The folded hood of a controller box, 1.5 mm sheet, slides down over a chassis whose front wall is 2 mm thick. At half height near each side of the front, an M4 screw, 8 mm long, goes through a 4.5 mm hole in that wall and must find a thread that belongs to the hood. The hole's centre is 11 mm from the hood's side wall. Behind the front wall there are 12 mm of free depth. The thread only has to draw the hood's front edge tight, and must survive being opened for service. Two per box make 600 a year.

Sheet of 1.5 mm holds two turns of an M4 thread at most, so the hood gets a small block with the thread in it. A folded tab with a clinch nut would do as well, but it would complicate the hood's blank.

The lug is a 22 mm square of 4 mm S235, laser cut, with one tapped M4 hole in its middle. The middle is then 11 mm from every edge. Whichever edge is welded to the hood's side wall, the hole lines up, so the lug can't be fitted the wrong way round.

Its 4 mm thickness gives more than five turns of thread, as much as the screw's diameter, which stands repeated opening. An 8 mm screw passes the 2 mm wall and the lug and ends 2 mm behind it, well within the free depth. The 22 mm edge leaves room for a weld that doesn't reach the thread.

The part in FreeCAD (millimetres):

```python
"""Hood lug."""

import FreeCAD as App
import Part
from FreeCAD import Vector

STRAP_PLATE = 4
HOOD_LUG = 22

lug = Part.makeBox(HOOD_LUG, HOOD_LUG, STRAP_PLATE, Vector(-HOOD_LUG / 2, -HOOD_LUG / 2, 0))
hole = Part.makeCylinder(4 / 2, STRAP_PLATE)

result = lug.cut(hole)
Part.show(result)
```
